Background: the bed of a shop press is a pair of equal beams, one in front of the posts and one behind. This is one beam.

Requirements:
- Carries 64 kN at mid-length in the worst case, through loose plates laid across the pair.
- Rests on two 18 mm pins, 277.5 mm either side of the middle. They stick out 55 mm from the posts' faces.
- Slides up and down close to those flat faces when the height is changed. One person lifts the pair, 15 kg at most with its fastenings.
- A spacer tube, 50 mm along the beam by 30 mm high with 3 mm walls, is welded to the side that faces the posts, at mid-height. One beam of the pair has it at one end, the other at the opposite end, centred 229 mm from the middle.
- An M12 tie bolt passes through each spacer and both beams.
- 6,000 a year.

Bending settles this part: 64,300 N x 555 / 4 is 8.9 kNm. UPN 80 channel has 26.5 cm³, which gives 337 MPa, so it must be S355, and the margin is thin at 1.05. A heavier section would ease that but eat into the 15 kg. At 606 mm long each beam weighs about 5.2 kg.

The web's plain back faces the posts, so nothing catches when the bed slides, and the flanges point outwards over the pins. The ends run 25.5 mm past the pin centres.

Two 13.5 mm holes at mid-depth take the tie bolts. They are 226 mm from the middle, inside the spacer's 44 mm opening, and lie where bending stress is lowest in the section.

The beam is sawn and drilled, then powder coated after the spacer is welded on. A channel loaded beside its web also twists, so I expect some local yielding where the lower flange sits on a pin. A first article should be load tested.

CAD program (OpenSCAD, mm):

```openscad
// Bed channel, stood on end: its length runs along Z and its height along X.
//
// The origin is at mid-length and mid-height on the web's back; the flanges point to +Y.

$fn = 96;

channel_depth = 80;  // UPN 80
channel_flange = 45;
channel_wall = 7.5;  // one wall of the same section modulus for its web and tapered flanges
bed_length = 606;
tie_x = 226;
tie_hole = 13.5;

eps = 0.1;

module channel(length) {
    inside = channel_depth / 2 - channel_wall;
    linear_extrude(length)
        polygon([
            [-channel_depth / 2, 0],
            [channel_depth / 2, 0],
            [channel_depth / 2, channel_flange],
            [inside, channel_flange],
            [inside, channel_wall],
            [-inside, channel_wall],
            [-inside, channel_flange],
            [-channel_depth / 2, channel_flange],
        ]);
}

module tie_holes() {
    for (z = [-tie_x, tie_x])
        translate([0, -eps, z])
            rotate([-90, 0, 0])
                cylinder(d = tie_hole, h = channel_wall + 2 * eps);
}

difference() {
    translate([0, 0, -bed_length / 2]) channel(bed_length);
    tie_holes();
}
```
